This is the floor of a mobile robot's body, 150 a year; it ties the welded frame together and carries the battery and electrics indoors. From its centre, with X lengthwise: four cross beams 40 mm wide are welded on at X ±100 and ±370; the covers' inner faces stand at X ±466.5 and Y ±376.5, with 18.5 mm corner radii; four wheels at X ±237.5 begin at Y ±267.5, under welded arches 218 mm wide inside; the pair at +X rocks one degree either way about a lengthwise shaft on the centre line, 20 mm above the floor. M6 fixings are needed at X ±142.5 and ±332.5, Y ±150 (shelf posts), and at X ±50, Y 305 and −255 (battery drawer, about 180 N between the middle beams); M4 fixings at X 428, Y −245, −145, −105, 65, 130 and 200, and at X −428, Y 105 and 195.

The beams do the carrying, so the pan can be one flat sheet. Between the middle beams the battery spans only 160 mm: 180 x 160/8 = 3,600 N mm on a strip 420 mm long and 3 mm thick gives 6 MPa. Mild steel S235 welds to the frame, and 3 mm is thick enough to hold pressed-in nuts.

Laser cutting makes the outline and all the holes in one step. The sheet is 932 x 752 mm, which leaves 0.5 mm to the covers all round. Four notches 218 mm wide run in to Y ±266. That keeps 1.5 mm to the wheels, or 1.1 mm when the pair at +X rocks, and lets the arches stand on the notch edges.

The twelve 8.7 mm holes take M6 nuts, and the eight 5.4 mm holes take M4 nuts, so nobody has to hold a nut under the robot. Notch corners have an 8 mm radius. The outer edges are broken by 0.3 mm for hands and paint.

The part in CadQuery (millimetres):

```python
"""Floor pan."""

import cadquery as cq

EDGE_BREAK = 0.3  # on the cut edges of large sheets, except round holes which a screw, nut or gland covers
CAP_HEAD = {2.5: 4.5, 3: 5.5, 4: 7, 5: 8.5, 6: 10, 8: 13, 10: 16}  # heads of ISO 4762
LENGTH = 940
WIDTH = 760
COVER_T = 1.5
BODY_CORNER = 20
BODY_X, BODY_Y = LENGTH / 2 - 2, WIDTH / 2 - 2
WHEELBASE = 475
ARCH_R = 107
CLINCH_HOLE = {3: 4.2, 4: 5.4, 6: 8.7}  # self-clinching nuts
FLOOR_T = 3
TRAY_REAR = -250
TRAY_SCREWS = (100, 305)
SHELF_GRID = (190, 300)
SHELF_EAR = 10
BOXES = {"Brake resistor": (160, 30, 32), "Precharge relay": (60, 30, 32), "Signal fuse block": (90, 40, 32), "Stop receiver": (80, 44, 30)}
FLOOR_X = 428  # of the boxes on the floor pan, which cools them
FLOOR_BOXES = {name: (end * FLOOR_X, y) for name, end, y in (("Brake resistor", 1, -20), ("Precharge relay", 1, 165), ("Signal fuse block", 1, -195), ("Stop receiver", -1, 150))}
CARRIER_Y = 265
HOUSING_R = ARCH_R + 2  # over each wheel


def grid(x, y):
    return [(a * x / 2, b * y / 2) for a, b in ((1, 1), (-1, 1), (-1, -1), (1, -1))]


SHELF_POSTS = [(s * WHEELBASE / 2 + x, y) for s in (-1, 1) for x, y in grid(*SHELF_GRID)]
TRAY_HOLES = [(s * TRAY_SCREWS[0] / 2, TRAY_SCREWS[1]) for s in (-1, 1)]
TRAY_STOPS = [(x, TRAY_REAR - CAP_HEAD[6] / 2) for x, _ in TRAY_HOLES]  # two screw heads, against which the drawer's holes are in line
FLOOR_HOLES = SHELF_POSTS + TRAY_HOLES + TRAY_STOPS
BOX_HOLES = [(x, y + s * (BOXES[name][0] + SHELF_EAR) / 2) for name, (x, y) in FLOOR_BOXES.items() for s in (-1, 1)]


wheel_cutouts = (
    cq.Workplane("XY")
    .pushPoints(grid(WHEELBASE, 2 * BODY_Y))
    .rect(2 * HOUSING_R, 2 * (BODY_Y - CARRIER_Y - 1))
    .extrude(FLOOR_T)
    .edges("|Z")
    .fillet(8)
)

pan = (
    cq.Workplane("XY")
    .rect(2 * (BODY_X - COVER_T) - 1, 2 * (BODY_Y - COVER_T) - 1)
    .extrude(FLOOR_T)
    .edges("|Z")
    .fillet(BODY_CORNER - COVER_T)
    .cut(wheel_cutouts)
    .faces("|Z")
    .edges()
    .chamfer(EDGE_BREAK)
)

pan = (
    pan.faces(">Z")
    .workplane(origin=(0, 0, 0))
    .pushPoints(FLOOR_HOLES)
    .hole(CLINCH_HOLE[6])
    .faces(">Z")
    .workplane(origin=(0, 0, 0))
    .pushPoints(BOX_HOLES)
    .hole(CLINCH_HOLE[4])
)

result = pan
```
